This arm carries one geared rotor of a folding quadcopter. Datum: the rotor axis is z, the arm's top is z = 0, and x points outward.

- Hinge post at (−70.8, 4.3): 4.9 mm at its top, z +1.6, widening 0.9 degrees a side downward. Floor at z −8.4. The arm folds 114 degrees anticlockwise from above; open, its −y side meets a body wall near the hinge; folded, its pod meets the body's side. The body's roof rests on the post's top, reaches 3.1 mm from the axis and keeps the arm from lifting off.
- A sprung nose of 0.9 mm radius faces the post from 208 degrees, its free tip 4.3 mm from the axis. It must hold the arm open and folded.
- Motor: 8 × 16 mm, warm, along x, front face at x −8.9, axis z −5.1.
- Two bushes, 3 mm outside, flanges seated at z 0.6 and −5.6; a 15.5 mm gear turns below.
- A cover closes the underside at z −10 and carries a landing leg under the pod. Five 1.4 × 4 mm screws hold it, at (−7.9, ±5.6), (−45, 0) and (4.8, ±8.3).
- Two leads with a 3.4 × 1.3 mm plug must reach the body.
- Clip-on guard at the outer end.

Lift 0.51 N, torque 5.3 mN m. We build 200,000 a year.

Seven neighbours meet in this arm, so one ABS moulding holds all their positions. It is a channel open at the bottom, 10.4 mm wide and 10 mm deep with 1 mm walls, and ends in a round pod.

The hinge is a closed sleeve 9.9 mm long, with 0.07 mm of play on the post. The rotor can then rise or droop by 0.07 × 71 / 9.9 = 0.5 mm. The wall that meets the open stop is 1.9 mm thick.

Two V notches in the knuckle take the sprung nose. Each lies 2 degrees past centre, so the nose bears on one flank and keeps pushing the arm onto its stop.

The leads rise through a window beside the sleeve and wind round a collar as the arm folds. The motor lies in ribs bored 8.04 mm, which leaves room for adhesive, and six slots above let its heat out. The bushes are pressed into a 5 mm tube. A window in the pod's end takes the guard's hook.

The part in build123d (millimetres):

```python
"""Front left arm."""

import math
from functools import cache
from build123d import *

WALL = 1.0
RIB = 1.0
DRAFT = 0.75
LEAST_DRAFT = 0.6
SHUT_OFF = 2.5  # draft of notches, where the mould's halves meet
PLAY = 0.1
GRIP = 0.04  # interference of pressed pegs, bushes and pinions
SMALL_SCREW, SMALL_LENGTH = 1.4, 4
PILOT = 0.8  # pilot hole over screw diameter
BOSS_D = 3.0
HALF = 18.6  # half width at the seam
LINE_WIDTH = 0.6
ROTOR_X = 81
ARMS = {  # rotor y, top, sweep, hinge to rotor along and across, knuckle bottom and top, pod radius and blend
    "front": dict(y=-63, top=44, sweep=-28, reach=70.8, crank=4.3, low=-8.4, high=0, pod=9.8, blend=5),
    "rear": dict(y=65, top=22, sweep=25.5, reach=67, crank=5.7, low=-10, high=-1.6, pod=11, blend=9),
}
ARM_W, ARM_H, ARM_EDGE = 10.4, 10, 1.3
BAND_R, BAND_TOP, BAND_BLEND = 11, -4.6, 9
DOME_R, DOME_TOP, DOME_EDGE, DOME_BLEND = 9, 2.5, 2.6, 1.5
RECESS_D, RECESS_Z = 7, 0.6
KNUCKLE_R, HEEL, FLARE = 5, 8.5, 10.5
POST_D, POST_DRAFT, POST_PLAY = 4.9, 0.9, 0.07
COLLAR_H = 1.5
COLLAR_WALL = 0.9
LEAD_WINDOW = (3.55, 5.6, 4.3)  # from and to along the root, and width: it passes the motor's plug, 3.4 x 1.3 in section
LEAD_RELIEF = (4.6, 38, 1.5)  # radius, degrees to each side and depth of the recess at each rear window
STEP = (10.4, 16.5)  # where the rear arm's top steps down, from the hinge
ARM_CREASE, CREASE_DEPTH = [(-57, -6), (-51, 6)], 0.1  # across the top of each front arm
VENTS_X, VENT_Y, VENT_SIZE = (-12.4, -17.7, -23), 2.1, (4, 1.3)
GUARD_LUG, GUARD_WINDOW = 40, (4.6, 3.2)  # degrees; width, height
COVER_END = 14  # from the hinge
COVER_SCREWS = [(-7.9, 5.6), (-7.9, -5.6), (-45, 0)]
LEG_SCREWS = [(4.8, 8.3), (4.8, -8.3)]  # beside each front leg
LEAF_H = 8.4
BUMP_R = 0.9
NOTCH = 0.35
PAST_CENTRE = 2
MOTOR_D = 8
MOTOR_LONG = 16
MOTOR_X, MOTOR_Z = -8.9, -5.1
CRADLE_D = MOTOR_D + 0.04  # the can runs warm, so it is bedded in silicone adhesive
BUSH_D = 3
BUSH_LONG = 2
TUBE_BOTTOM = -5.6
CHEEK_STEPS = [(8.5, 18.4), (7, 19.4), (5.4, 20.3)]


def outline(corners, inset=0.0, z=0.0):
    """A closed outline of lines and arcs round corners (x, y, radius), anticlockwise, moved in by inset."""
    points = [Vector(x, y, z) for x, y, _ in corners]
    edges, ends = [], []
    for i, here in enumerate(points):
        a, b = (here - points[i - 1]).normalized(), (points[(i + 1) % len(points)] - here).normalized()
        turn = math.atan2(a.cross(b).Z, a.dot(b))
        inward = Vector(-a.Y - b.Y, a.X + b.X).normalized()
        here += inward * (inset / math.cos(turn / 2))
        r = corners[i][2] and max(corners[i][2] - math.copysign(1, turn) * inset, 0.15)
        run = r * math.tan(abs(turn) / 2)
        ends.append((here - a * run, here + inward * math.copysign(r / math.cos(turn / 2) - r, turn), here + b * run))
    for i, (start, middle, end) in enumerate(ends):
        if corners[i][2]:
            edges.append(Edge.make_three_point_arc(start, middle, end))
        edges.append(Edge.make_line(end, ends[(i + 1) % len(ends)][0]))
    return Wire(edges)


def rectangle(x0, x1, y0, y1, r=0):
    (x0, x1), (y0, y1) = sorted((x0, x1)), sorted((y0, y1))
    return [(x0, y0, r), (x1, y0, r), (x1, y1, r), (x0, y1, r)]


def lean(height, draft=DRAFT):
    return abs(height) * math.tan(math.radians(draft))


def block(corners, base, end, draft=0.0, inset=0.0):
    """The outline at height base, drawn to height end and narrowing by draft."""
    if not draft:
        return Solid.extrude(Face(outline(corners, inset, base)), (0, 0, end - base))
    return Solid.make_loft([outline(corners, inset, base), outline(corners, inset + lean(end - base, draft), end)], ruled=True)


def box(x0, x1, y0, y1, base, end, draft=0.0, r=0):
    return block(rectangle(x0, x1, y0, y1, r), base, end, draft)


def post(at, d, tip, root, draft=DRAFT):
    """A round boss or core pin of diameter d at its tip, growing toward its root."""
    plane = Plane((*at, tip), z_dir=(0, 0, root - tip))
    if not draft:
        return Solid.make_cylinder(d / 2, abs(root - tip), plane)
    return Solid.make_cone(d / 2, d / 2 + lean(root - tip, draft), abs(root - tip), plane)


def pin(at, d, z0, z1):
    return post(at, d, z0, z1, 0)


def strip(a, b, width):
    a, b = Vector(a), Vector(b)
    side = (b - a).normalized().cross(Vector(0, 0, width / 2))
    return [(p.X, p.Y, 0) for p in (a + side, b + side, b - side, a - side)]


def pilot(at, screw, length, mouth, way):
    """The cored hole of a self-tapping screw, with a lead-in."""
    lead = Solid.make_cone(screw / 2 + 0.05, screw * PILOT / 2, 0.25, Plane((*at, mouth), z_dir=(0, 0, way)))
    return lead.fuse(pin(at, screw * PILOT, mouth, mouth + way * (length + 0.5)))


def arm_place(kind, side=1):
    arm = ARMS[kind]
    return Location((side * ROTOR_X, arm["y"], arm["top"]), (0, 0, 90 - side * (90 - arm["sweep"])))


def crank_side(kind, side=1):
    """1 where the hinge lies on the arm's own +Y side."""
    return side if kind == "front" else -side


def on_arm(kind, side, x, y, z=0.0):
    """A point of the arm, with y toward its hinge, in the aircraft's frame."""
    return (arm_place(kind, side) * Pos(x, crank_side(kind, side) * y, z)).position


def hinge(kind, side=1):
    return on_arm(kind, side, -ARMS[kind]["reach"], ARMS[kind]["crank"])


def fold(kind):
    """Degrees from open to where the pod lies against the body."""
    out = on_arm(kind, 1, 0, 0) - hinge(kind)
    flank = {"front": HALF, "rear": CHEEK_STEPS[0][1]}[kind]  # the tail, or the camera housing
    closed = math.degrees(math.acos((flank + BAND_R - hinge(kind).X) / out.length))
    return round(closed + abs(math.degrees(math.atan2(out.Y, out.X))), 2)


def knuckle_tangent(kind, x, y, way):
    """Where a wall meets the knuckle, coming from the beam's edge at x from the hinge."""
    reach, crank = ARMS[kind]["reach"], ARMS[kind]["crank"]
    angle = math.atan2(y - crank, x) + way * math.acos(KNUCKLE_R / math.hypot(x, y - crank))
    return Vector(KNUCKLE_R * math.cos(angle) - reach, crank + KNUCKLE_R * math.sin(angle))


def root_place(kind):
    """On the hinge's axis, with X midway between the two walls that leave the knuckle."""
    at = Vector(-ARMS[kind]["reach"], ARMS[kind]["crank"])
    across = knuckle_tangent(kind, FLARE, ARM_W / 2, 1) - knuckle_tangent(kind, HEEL, -ARM_W / 2, -1)
    return Location(at, (0, 0, -math.degrees(math.atan2(across.X, across.Y))))


def lead_window(kind, top, grow=0.0):
    """Beside the sleeve, up through the arm's top."""
    near, far, width = LEAD_WINDOW
    return root_place(kind) * block(rectangle(near, far, -width / 2, width / 2, 0.5), -ARM_H - 0.5, top, DRAFT, -grow)


def lead_relief():
    """Rear arms only: opens the inner corners of the window up to the collar, so that the leads clear the body's wall as the arm folds."""
    r, angle, depth = LEAD_RELIEF
    floor, top, wide = ARMS["rear"]["high"] - depth, ARMS["rear"]["high"] + 0.5, lean(r + 1, angle)
    sector = block([(0, 0, 0), (r + 1, -wide, 0), (r + 1, wide, 0)], floor, top, -DRAFT) & post((0, 0), 2 * r, floor, top, SHUT_OFF)
    return root_place("rear") * sector


def detent_notch(kind, angle):
    """A V that faces angle; the bump touches its one flank halfway up the knuckle."""
    arm, past, draft = ARMS[kind], math.radians(PAST_CENTRE), LEAST_DRAFT
    apex = (KNUCKLE_R - NOTCH + BUMP_R) * (math.cos(past) - math.sin(past)) - BUMP_R * math.sqrt(2)
    vee = block([(apex, 0, 0.3), (apex + 1.5, -1.5, 0), (apex + 1.5, 1.5, 0)], arm["low"] - 1, arm["high"] + 1, -draft, lean(LEAF_H / 2 + 1, draft))
    return Location((-arm["reach"], arm["crank"]), (0, 0, angle)) * vee


@cache
def arm_plan(kind, pod, blend, root=True):
    """An arm's outline at its lower edge: pod and beam, and with root its cranked knuckle."""
    reach, crank, half = ARMS[kind]["reach"], ARMS[kind]["crank"], ARM_W / 2
    with BuildSketch() as plan:
        Circle(pod)
        if root:
            a, b = knuckle_tangent(kind, FLARE, half, 1), knuckle_tangent(kind, HEEL, -half, -1)
            with BuildLine():
                Polyline(b, (HEEL - reach, -half), (0, -half), (0, half), (FLARE - reach, half), a)
                ThreePointArc(a, (-reach - KNUCKLE_R, crank), b)
            make_face()
            fillet(plan.vertices().sort_by_distance((HEEL - reach, -half))[0], 3)
            fillet(plan.vertices().sort_by_distance((FLARE - reach, half))[0], 6)
        else:
            Rectangle(reach - COVER_END, ARM_W, align=(Align.MAX, Align.CENTER))
        fillet([v for v in plan.vertices() if abs(abs(v.Y) - half) < 0.01 and -pod < v.X < 0], blend)
    return plan.sketch


def inset_plan(plan, wall):
    return Face(plan.face().outer_wire().offset_2d(-wall)) if wall else plan.face()


def arm_body(kind, wall=0.0):
    """An arm's outside, or the room in it."""
    arm, low = ARMS[kind], -ARM_H - 2 * bool(wall)
    wall_low = wall and wall - lean(2)
    with BuildPart() as body:
        extrude(Pos(0, 0, low) * inset_plan(arm_plan(kind, arm["pod"], arm["blend"]), wall_low), -low - wall, dir=(0, 0, 1), taper=DRAFT)
        fillet(body.faces().sort_by(Axis.Z)[-1].edges(), max(ARM_EDGE - wall, 0.45))
        if arm["pod"] < BAND_R:
            band = extrude(Pos(0, 0, low) * inset_plan(arm_plan(kind, BAND_R, BAND_BLEND, False), wall_low), BAND_TOP - low - wall, dir=(0, 0, 1), taper=DRAFT, mode=Mode.PRIVATE)
            add(band & box(-25, 20, -20, 20, -20, 0))
        with BuildSketch(Plane.XZ) as dome:
            Polygon((0, -3), (DOME_R - wall, -3), (DOME_R - wall - 0.1, DOME_TOP - wall), (0, DOME_TOP - wall), align=None)
            fillet(dome.vertices().group_by(Axis.Y)[-1].sort_by(Axis.X)[-1], DOME_EDGE - wall)
        revolve(axis=Axis.Z)
        if not wall:
            fillet(body.edges(Select.NEW), DOME_BLEND)
        if arm["high"]:
            near, far = (x + 2.4 * wall - arm["reach"] for x in STEP[::-1])
            add(block([(-90, -7, 0), (far - 1, -7, 0), (near + 1, 7, 0), (near + 1, 20, 0), (-90, 20, 0)], arm["high"] - wall, 5), mode=Mode.SUBTRACT)
    return body.part


def under_root(kind):
    """What lies below an arm's lower edge; the front arm's rises to its knuckle."""
    x, low = -ARMS[kind]["reach"], ARMS[kind]["low"]
    ramp = [(x + COVER_END, -ARM_H, 0), (x + COVER_END - 4, low, 0)] * (low > -ARM_H)
    return Plane.XZ * block([(-140, -60, 0), (60, -60, 0), (60, -ARM_H, 0), *ramp, (-140, low, 0)], -60, 60)


def guard_window(out=0.0):
    width, height = GUARD_WINDOW
    return Plane.YZ * box(-width / 2, width / 2, -5.6 - height / 2, -5.6 + height / 2, BAND_R - 2.8, BAND_R + 2 + out, -DRAFT, 0.3)


def cover_screws(kind):
    return COVER_SCREWS + LEG_SCREWS * (kind == "front")


@cache
def arm(kind):
    """An arm whose hinge lies on its +Y side."""
    reach, crank, low, high = (ARMS[kind][key] for key in ("reach", "crank", "low", "high"))
    at, back = (-reach, crank), MOTOR_X - MOTOR_LONG
    with BuildPart() as room:
        add(arm_body(kind, WALL))
        ribs = [pin((0, 0), RECESS_D + 2 * WALL, RECESS_Z - WALL, 4), post((0, 0), BUSH_D + 2 * WALL, TUBE_BOTTOM, 0)]
        ribs += [post(spot, BOSS_D - 0.1, -ARM_H, 1) for spot in cover_screws(kind)]
        ribs += [box(x, x + RIB, -6, 6, MOTOR_Z + 2, 2) for x in (MOTOR_X + 0.05, back - RIB - 0.1)]
        cradle = Plane.YZ * pin((0, MOTOR_Z), CRADLE_D, back, MOTOR_X)
        ribs += [box(x - RIB / 2, x + RIB / 2, -6, 6, MOTOR_Z, 0) - cradle for x in ((a + b) / 2 for a, b in zip(VENTS_X, VENTS_X[1:]))]
        # The wall that bears on the open stop is twice as thick
        start = knuckle_tangent(kind, HEEL, -ARM_W / 2, -1)
        wall = Plane(start, x_dir=Vector(HEEL - reach, -ARM_W / 2) - start, z_dir=(0, 0, 1))
        ribs += [wall * box(3.2, 15, 0, 2 * WALL, -ARM_H - 2.5, 0, -DRAFT), box(HEEL - reach, 24 - reach, -ARM_W / 2, 1.9 - ARM_W / 2, 1.4 - ARM_H, 0, -DRAFT)]
        sleeve = {"front": LEAD_WINDOW[0] + 0.6, "rear": LEAD_RELIEF[0]}[kind]
        ribs += [root_place(kind) * box(-7, sleeve, -7, 7, -ARM_H - 2.5, 0, -DRAFT)]  # closes the sleeve
        add(ribs, mode=Mode.SUBTRACT)
    with BuildPart() as part:
        add(arm_body(kind))
        if kind == "rear":
            add(lead_relief(), mode=Mode.SUBTRACT)
        add(post(at, POST_D + POST_PLAY + 2 * COLLAR_WALL, high + COLLAR_H, high - LEAD_RELIEF[2] - 0.5))  # the leads wind on this collar
        if kind == "front":
            add(block(strip(*ARM_CREASE, LINE_WIDTH), -CREASE_DEPTH, 1), mode=Mode.SUBTRACT)
        # Seats of the propeller guard
        add(box(8, BAND_R + 1.2, -3.3, 3.3, -ARM_H, -2.6, DRAFT, 0.6))
        if ARMS[kind]["pod"] < BAND_R:
            add([Rot(0, 0, way * GUARD_LUG) * box(8.5, BAND_R - 0.25, -1.6, 1.6, BAND_TOP - 0.5, -1.6, DRAFT, 0.5) for way in (1, -1)])
        add([room.part, under_root(kind), guard_window()], mode=Mode.SUBTRACT)
        with BuildSketch(Plane.XY.offset(1)):
            with Locations([(x, way * VENT_Y) for x in VENTS_X for way in (1, -1)]):
                SlotOverall(*VENT_SIZE)
        extrude(amount=-2.3, mode=Mode.SUBTRACT)
        holes = [pin((0, 0), RECESS_D, RECESS_Z, 4), pin((0, 0), BUSH_D - 0.6, TUBE_BOTTOM, 1)]
        holes += [pin((0, 0), BUSH_D - GRIP, z, z + way * (BUSH_LONG + 0.2)) for z, way in ((RECESS_Z, -1), (TUBE_BOTTOM, 1))]
        holes += [pilot(spot, SMALL_SCREW, SMALL_LENGTH - WALL, -ARM_H, 1) for spot in cover_screws(kind)]
        # The sleeve's bore with its lead-in, the leads' window, and the detent notches, open and folded
        inboard = 180 + abs(ARMS[kind]["sweep"])
        holes += [post(at, POST_D + POST_PLAY, high + COLLAR_H + PLAY, low - 1, POST_DRAFT), post(at, POST_D, low + 0.5, low - 0.1, 45), lead_window(kind, high + 0.5)]
        holes += [detent_notch(kind, inboard + PAST_CENTRE), detent_notch(kind, inboard - fold(kind) - PAST_CENTRE)]
        add(holes, mode=Mode.SUBTRACT)
    return part.part


shape = arm("front")
side = 1

with BuildPart() as part:
    add(shape)
    if side < 0:
        mirror(about=Plane.XZ, mode=Mode.REPLACE)

result = part.part
```
